- Sits between two ball bearings in a drone motor's base and keeps a loose inner spacer near the axis, so that the shaft can be pushed in blind.
- Housing bore: 32.02 mm. Datum: the top face of the lower bearing. The upper bearing starts 17 mm above it.
- Each outer ring offers a flat face from 26.6 to 32 mm diameter. Nothing may touch the seals inside that.
- The lower outer ring must stay free to move up a little under its preload spring.
- Inner spacer: 18.5 mm outside, 15.1 mm bore, 17 mm long. It turns with the shaft at up to 3,400 rpm.
- The shaft is 15.006 mm in diameter, and its tip is chamfered to 14.0 mm.
- No thrust passes through this part. It is bonded in place.
- Needed: 1,000 a year.

With no thrust to carry, this part only has to locate, so light 6061-T6 will do. It is turned from bar.

The length is 16.8 mm in a 17 mm space. Standing against the upper ring, it leaves 0.2 mm for the lower ring to take up its preload. The outside is 31.85 mm, which slides into the housing with room for the bonding compound. The bore is 29 mm, so the ends touch only the outer rings.

A collar 1.5 mm thick, 2 mm from the lower end, has a 19.1 mm bore round the inner spacer. At worst that spacer sits 0.3 + 0.085 = 0.39 mm off the axis. The shaft's tip still enters at up to 0.55 mm. Once the shaft has centred the spacer, about 0.17 mm of air remains at worst, so nothing rubs.

The part in CadQuery (millimetres):

```python
"""Outer spacer.

z = 0 is its lower end, which sits 0.2 mm above the top face of the lower bearing.
The bearings' heights count from the axis of the drone's arm tube; only the distance between them matters here.
"""

import cadquery as cq

bearing_d = 32
bearing_w = 9
lower_bearing_z, upper_bearing_z = 46, 72
spacer_long = upper_bearing_z - lower_bearing_z - bearing_w
outer_spacer_d, outer_spacer_bore, outer_spacer_long = bearing_d - 0.15, 29, spacer_long - 0.2  # short, so that the lower ring is free to take the preload
collar_bore, collar_z, collar_t = 19.1, 2, 1.5  # centres the inner spacer for the shaft

outer_spacer_inside = [(outer_spacer_bore / 2, 0), (outer_spacer_bore / 2, collar_z), (collar_bore / 2, collar_z), (collar_bore / 2, collar_z + collar_t),
                       (outer_spacer_bore / 2, collar_z + collar_t), (outer_spacer_bore / 2, outer_spacer_long)]

spacer = (
    cq.Workplane("XZ")
    .polyline([(outer_spacer_d / 2, outer_spacer_long), (outer_spacer_d / 2, 0), *outer_spacer_inside])
    .close()
    .revolve(360, (0, 0), (0, 1))
)

result = spacer
```
